The perforated floor of a blast cabinet lies loose on a frame inside the chamber. One of these parts runs along the front wall and one along the rear. Origin: middle of the wall's inner face; x along it, y into the chamber, z from the ground.

- Side walls: inner faces at x -533 and +533
- Four bearers, 25 square, butt against it at y 25, x ±230 and ±510, with their tops at z 885
- Floor panels lie on it and on the bearers at z 885, and overlap it by 23.5
- The hopper's lip below ends at z 860
- At one rear corner a door post, 25 square, stands on it
- Work of 100 kg may be set down over the end of one bearer: 1000 N
- Work on the floor must be earthed through this frame
- Abrasive dust everywhere
- 300 a year

It must be flat on top for the panels, flat behind for the wall and flat in front for the bearers. Square tube, 25 x 25 x 2 in S235, is all three, and it fills the height between the hopper's lip and the floor. Its top comes level with the bearers, so the panels are carried along their ends too.

The load arrives at the inner side, 25 from the wall, and tries to roll the part: 1000 x 25 = 25 000 N·mm. Welds to the wall 25 apart in height hold that with about 1000 N each. The closed section carries the twist between them.

It is sawn to 1058, 4 short of each side wall.

The part is powder coated with the cabinet, but its top is masked. Bare steel there lets the floor, and the work on it, make contact with the earthed frame.

CAD program (build123d, mm):

```python
"""Ledge, drawn about the middle of the tube, which lies at y 12.5 and z 872.5 of the brief."""

from math import radians, sin, tan
from build123d import *

W = 1070
T = 2
RAIL = 25
LEDGE_L = W - 6 * T


def outline(corners):
    """A face through corners (u, v), or (u, v, radius) where one is rounded."""
    if sum(a[0] * b[1] - b[0] * a[1] for a, b in zip(corners, corners[1:] + corners[:1])) < 0:
        corners = corners[::-1]
    points, turns, edges = [Vector(c[:2]) for c in corners], [], []
    for k, (p, corner) in enumerate(zip(points, corners)):
        a, b = ((q - p).normalized() for q in (points[k - 1], points[(k + 1) % len(points)]))
        r, half = corner[2] if len(corner) > 2 else 0, radians(a.get_angle(b)) / 2
        turns.append([p + a * (r / tan(half)), p + (a + b).normalized() * (r / sin(half) - r), p + b * (r / tan(half))] if r else [p])
    for turn, following in zip(turns, turns[1:] + turns[:1]):
        if len(turn) == 3:
            edges.append(Edge.make_three_point_arc(*turn))
        if (following[0] - turn[-1]).length > 1e-6:
            edges.append(Edge.make_line(turn[-1], following[0]))
    return Face(Wire(edges))


def span(u0, v0, u1, v1, r=0):
    return [(u0, v0, r), (u1, v0, r), (u1, v1, r), (u0, v1, r)]


def oblong(w, h, r=0, grow=0):
    return outline(span(-w / 2 - grow, -h / 2 - grow, w / 2 + grow, h / 2 + grow, r + grow if r else 0))


def pad(face, height, plane=Plane.XY, spots=((0, 0),), mode=Mode.ADD, both=False):
    """Extrudes a sketch from a plane, once at each spot."""
    extrude([face.moved(plane.location * Pos(*spot)) for spot in spots], amount=height, both=both, mode=mode)


def box_section(w, h=None, wall=T):
    return oblong(w, h or w, 2 * wall) - oblong(w, h or w, 2 * wall, -wall)


with BuildPart() as p:
    pad(box_section(RAIL), LEDGE_L / 2, Plane.YZ, both=True)

result = p.part
```
